This link carries a point motor's movement to the blades of a model turnout, and gives way once they have closed. Lengths run from the driving pin along the link.

- Driving pin: 1 mm hole, floor 4.5 mm below the link's centre line; it moves 4.7 mm either side of centre. A screwed-down washer, 0.45 mm above that centre line and reaching 0.7 mm past the hole's centre along the link, keeps the link in the hole; the link must stay free to turn.
- Support: a 1 mm eye, normally at 25.5 mm, adjustable from 15.5 to 30.5 mm.
- Tie bar: at 48.8 mm, moving 1.5 mm either way; on thick baseboards as far as 72 mm. Users trim the end.
- Force: 2 N on the closed blades at 48.8 mm, at some setting of the eye. Allow about 0.5 mm of play each way at the tie bar, and 1 mm with the eye at its nearest.
- Indoors, 50,000 throws, replaceable by the user.
- 40,000 a year.

Link and spring can be one piece of music wire with a single bend, cut from the coil. The diameter is the real choice. At 0.9 mm, with the eye in its normal place, the tie bar end gives 1.3 mm per newton. It would travel 4.4 mm, so closed blades see (4.4 − 0.5 − 1.5) / 1.3 = 1.8 N. Sliding the eye 3 mm toward the pin brings that to about 2.1 N. Wire of 0.8 mm has only 62% of the stiffness and would drop to 1.3 N there. Wire of 1 mm would not enter the eye freely.

With the eye at its nearest, stress reaches about 1,350 MPa. Music wire stays elastic at that, but will tire, so I accept it as a replaceable part.

The hook is 4.5 mm long, to suit the hole, with a bend radius of 1.6 mm on the centre line. The washer covers only the start of the bend, and at its edge the wire still lies 2.05 − √(2.05² − 0.9²) = 0.2 mm below it. So the hook turns freely, and may come out 0.1 mm long or 0.3 mm short. The long leg is 82 mm, which passes the highest tie bar even when the wire leans.

CAD program (OpenSCAD, mm):

```openscad
// Throw wire. The hook points to -Z and the long leg to +Y; their centre lines cross at the origin.

$fn = 96;
eps = 0.01;

// music wire
WIRE_D = 0.9;
WIRE_L = 82;
WIRE_BEND_R = 1.6;
WIRE_HOOK = 4.5;

module hook() {
    translate([0, 0, -WIRE_HOOK])
        cylinder(d = WIRE_D, h = WIRE_HOOK - WIRE_BEND_R + eps);
}

module bend() {
    translate([0, WIRE_BEND_R, -WIRE_BEND_R])
        rotate([90, 0, -90])
            rotate_extrude(angle = 90)
                translate([WIRE_BEND_R, 0])
                    circle(d = WIRE_D);
}

module long_leg() {
    translate([0, WIRE_BEND_R - eps, 0])
        rotate([-90, 0, 0])
            cylinder(d = WIRE_D, h = WIRE_L - WIRE_BEND_R + eps);
}

module wire() {
    union() {
        hook();
        bend();
        long_leg();
    }
}

wire();
```
